The patient's left foot stands on this plate in a gait trainer, where the ankle drive swings it through the air. With the ankle above the datum, x toward the toes and y outward, it is held from above by a rail that covers x -64 to 130 and y 74 to 100 and has five M6 threads at y = 82, from x = -50 every 42 mm; a heel cup needs two M5 threads at x = -40, 15 mm to each side of the middle, and two 40 mm straps must pass round the foot at x = 70 and 150, close beside a foot 96 mm wide. Shoes come up to 270 mm long, the ball of the foot presses with up to 670 N, and 60 are needed a year.

The foot stands beside its support, so this is a cantilever that should stay thin to keep the swinging mass low. A flat 6 mm plate of 6061-T6 does it, laser-cut, drilled, tumbled and powder-coated.

It is 270 mm long and 124 mm wide under the foot, and widens to y = 100 under the rail. The foot pushes the plate away from the rail, so the bending grows as far as the screws: 670 N × 82 mm over the rail's 194 mm, less five countersinks of 13.5 mm, gives about 72 MPa if the load spreads along it. But the ball of the foot lies near the rail's front end. If the two front screws held it alone, over 75 mm of the rail less their countersinks, the plate would see about 190 MPa there. If the 38 mm of plate between the strap slots carried it all, 670 N × 54 mm would give about 160 MPa. That is at most 70% of the 276 MPa yield, so 6 mm holds, but should not get thinner. Near the toes the plate returns to its narrow width.

Four slots, 42 × 6 mm, lie 51 mm to each side of the middle, so the straps go down beside the foot and under the plate. The five M6 holes are countersunk from below, so no screw head stands out there. Large corner radii, 10 to 30 mm, keep it from catching.

The part in CadQuery (millimetres):

```python
"""Left footplate."""

import cadquery as cq

SIDES = (-1, 1)  # the patient's right and left
CLEAR = {3: 3.4, 4: 4.5, 5: 5.5, 6: 6.6, 8: 9, 10: 11, 12: 13}  # ISO 273 clearance holes
SUNK_D = {4: 9, 5: 11.2, 6: 13.5}  # countersinks for ISO 10642
DRIVE_OUT_Z = 19  # strain wave unit 20
LINK_HUB_T = 12
LINK_BLOCK_T = 26
SLIDE_T = DRIVE_OUT_Z + LINK_HUB_T
BAR_Z = SLIDE_T - LINK_BLOCK_T
SHANK_R, SHANK_WALL = 70, 4
LEG_Z = SLIDE_T + SHANK_WALL + SHANK_R
SOLE_T = 6
SOLE_X = (-75, 195)
SOLE_W = 124
FOOT_RAIL = (-64, 130)
SOLE_SCREWS = (-50, -8, 34, 76, 118)
SOLE_SCREW_Z = 23
FOOT_STRAPS = {"Instep": (70, 52), "Toe": (150, 30)}
FOOT_STRAP_R = 48
HEEL_SCREWS = 30

FOOT_STRAP_W = 40
STRAP_SLOTS = [(x, y) for x, _ in FOOT_STRAPS.values() for y in (-FOOT_STRAP_R - 3, FOOT_STRAP_R + 3)]
HEEL_HOLES = [(SOLE_X[0] + 35, s * HEEL_SCREWS / 2) for s in SIDES]


def sole_screws(side):
    return [(x, side * (LEG_Z - SOLE_SCREW_Z)) for x in SOLE_SCREWS]


side = 1

(heel, toe), half, edge = SOLE_X, SOLE_W / 2, LEG_Z - BAR_Z
corners = [(heel, -half, 30), (toe, -half, 20), (toe, half, 20), (FOOT_RAIL[1] + 6, edge, 20), (heel, edge, 10)]
corners = [(x, side * y, r) for x, y, r in corners]

plate = cq.Workplane("XY").polyline([(x, y) for x, y, _ in corners]).close().extrude(SOLE_T)
for x, y, r in corners:
    plate = plate.edges(cq.selectors.NearestToPointSelector((x, y, SOLE_T / 2))).fillet(r)

heel_holes = cq.Workplane("XY").pushPoints(HEEL_HOLES).circle(5 / 2).extrude(SOLE_T)
strap_slots = cq.Workplane("XY").pushPoints(STRAP_SLOTS).rect(FOOT_STRAP_W + 2, 6).extrude(SOLE_T)
plate = plate.cut(heel_holes).cut(strap_slots)

# the sole screws are sunk into the underside, where the local y axis points to -y
underside = cq.Plane(origin=(0, 0, 0), xDir=(1, 0, 0), normal=(0, 0, -1))
result = (
    plate.copyWorkplane(cq.Workplane(underside))
    .pushPoints([(x, -y) for x, y in sole_screws(side)])
    .cskHole(CLEAR[6], SUNK_D[6], 90, depth=SOLE_T)
)
```
